Four of these hold the vacuum chamber above the deck of a benchtop freeze dryer, so we need 1,200 a year. Take the deck's top as z = 0 and the rear face of the chamber's ear as y = 0. The ear is a 6 mm steel plate, 50 mm wide, with its lower edge at z = 191. It has two M5 threads on its centreline, at z = 206 and 231. The deck has one M5 thread at y = 27. The welded chamber may sit 0.5 mm out of place.

The loaded chamber weighs an estimated 110 kg. While the machine is being moved, two legs may carry all of it, 540 N each, and it must not sway. Pipes run close by: stay within 56 mm width and 32 mm depth, or 42 mm depth at the deck. The chamber's underside is at z = 255. The air there is warm and dry.

Strength is easy here; sway decides the shape. At the narrowest section, the 36 mm neck above the foot, the load gives 540 / (36 x 3) = 5 MPa in compression. The foot only touches the deck behind its 6 mm bend, 4.5 mm from the middle of the web, so the neck also bends: 540 x 4.5 / (36 x 3² / 6) = 45 MPa. Together that is 50 MPa, and even soft galvanised sheet yields only at about 140. But a flat strip 50 x 3 mm has a second moment of only 112 mm⁴ and would let the chamber rock back and forth. With its sides folded back 25 mm, the same sheet reaches about 16,000 mm⁴.

So the leg is a laser-cut channel of 3 mm galvanised steel, with a foot folded back from the web. The zinc comes with the sheet, which is enough in dry air and saves a coating step. The foot is 36 mm wide, so it lies 4 mm inside each flange, and the flanges start 7 mm up, clear of its bend.

The web lies flat on the ear and ends at z = 246, 9 mm under the chamber. All three holes are 6.6 mm for M5 bolts. That gives 0.8 mm of play each way, more than the chamber's 0.5 mm error.

The model, in build123d:

```python
"""Leg."""

from build123d import *

DECK = 44
BASE_T = 3
LEG_BOLTS = (250, 275)
LEG_TOE = 27
AFT = (0, 1, 0)
UP = (0, 0, 1)
STANDING, CUT = (Align.CENTER, Align.CENTER, Align.MIN), Mode.SUBTRACT


def seat(point, axis=UP):
    return Plane(point, z_dir=axis).location


def rounds(points, axis, d, length, mode=Mode.ADD):
    with Locations(*[seat(point, axis) for point in points]):
        Cylinder(d / 2, length, align=STANDING, mode=mode)


def holes(points, axis, d, depth):
    rounds(points, axis, d, depth, CUT)


def folded(plane, corners, t, length, radius=None):
    """A bent strip: corners and radius are those of its outer face, which runs anticlockwise."""
    with BuildPart() as strip:
        with BuildSketch(plane):
            with BuildLine():
                FilletPolyline(*corners, radius=radius or 2 * t)
                offset(amount=t, side=Side.LEFT)
            make_face()
        extrude(amount=length)
    return strip.part


with BuildPart() as leg:
    add(folded(Plane.XY.offset(7), [(-25, 25), (-25, 0), (25, 0), (25, 25)], BASE_T, 290 - DECK - 7))
    add(folded(Plane.YZ.offset(-18), [(0, 20), (0, 0), (40, 0)], BASE_T, 36))
    holes([(0, 0, z - DECK) for z in LEG_BOLTS], AFT, 6.6, BASE_T)
    holes([(0, LEG_TOE, 0)], UP, 6.6, BASE_T)

result = leg.part
```
